- Holds the bought 90° elbow through which a robot arm's main cable conduit leaves the cast base and turns down.
- Datum: a point on the base's outer wall, on its centre line, 29 mm below the axis of the cable opening.
- The wall has two tapped M5 holes, 12 mm deep, 12 mm either side of the centre line and 24 mm below the datum.
- The elbow's seating face lies square to the wall, in line with the datum, and faces up. Its axis is 31 mm out from the wall, and leans inward at the top with the wall's 1° of draft.
- The elbow's M32 stub is 10 mm long and points down. A 39 mm round conduit fitting, 30 mm long, screws onto it from below and needs at least 6 mm of thread.
- A snagged conduit may pull down with 100 N.
- Coolant mist and chips.
- 100 a year.

The elbow needs a seat that stands square out from the wall, so an angle bracket does it: one leg on the wall, one shelf. I laser-cut it from 3 mm S235, bend it once with a 3 mm inside radius, and powder-coat it.

The gauge leaves 7 mm of the elbow's stub for the fitting. The shelf has a 32.5 mm hole, 31 mm from the wall, which lies well clear of the bend. A width of 42 mm leaves 4.75 mm beside the hole, and the shelf's outer corners are rounded to 12 mm.

The wall leg is 40 mm high and hangs below the shelf, where the tapped holes are. The fitting covers them later, so the bracket is screwed on first. A pull of 100 N at about 30 mm gives 3,000 N mm. At the row of screw holes, 31 mm of metal is left, so the stress is about 65 MPa.

The model, in OpenSCAD:

```openscad
// Conduit guide. The origin is the brief's datum; x runs across the wall, y up it and z out from it.

$fn = 96;

CLEARANCE = 5.5;  // M5
THICK = 3;
GUIDE_W = 42;
GUIDE_H = 40;
GUIDE_OUT = 31;
GUIDE_END = 53;
GUIDE_BOLTS = [[-12, -24], [12, -24]];
CONDUIT_HOLE = 32.5;
HANGER_R = 12;

half = GUIDE_W / 2;
eps = 0.01;

function arc(centre, r, from, to, steps = 24) =
    [for (i = [0:steps])
        let (a = from + (to - from) * i / steps)
        centre + r * [cos(a), sin(a)]];

// Section of sheet with a square bend of inside radius THICK.
module guide_section() {
    bend = [-2 * THICK, 2 * THICK];
    polygon(concat(
        [[-GUIDE_H, 0]],
        arc(bend, 2 * THICK, -90, 0),
        [[0, GUIDE_END], [-THICK, GUIDE_END]],
        arc(bend, THICK, 0, -90),
        [[-GUIDE_H, THICK]]
    ));
}

module guide_outline() {
    hull() {
        translate([-half, 0])
            square([GUIDE_W, GUIDE_END - HANGER_R]);
        for (side = [-1, 1])
            translate([side * (half - HANGER_R), GUIDE_END - HANGER_R])
                circle(r = HANGER_R);
    }
}

module guide() {
    difference() {
        intersection() {
            rotate([90, 0, 90])
                linear_extrude(height = GUIDE_W, center = true)
                    guide_section();
            rotate([90, 0, 0])
                linear_extrude(height = GUIDE_H)
                    guide_outline();
        }

        // Base screws
        for (p = GUIDE_BOLTS)
            translate([p[0], p[1], -eps])
                cylinder(d = CLEARANCE, h = THICK + 2 * eps);

        // Conduit elbow
        translate([0, eps, GUIDE_OUT])
            rotate([90, 0, 0])
                cylinder(d = CONDUIT_HOLE, h = THICK + 2 * eps);
    }
}

guide();
```
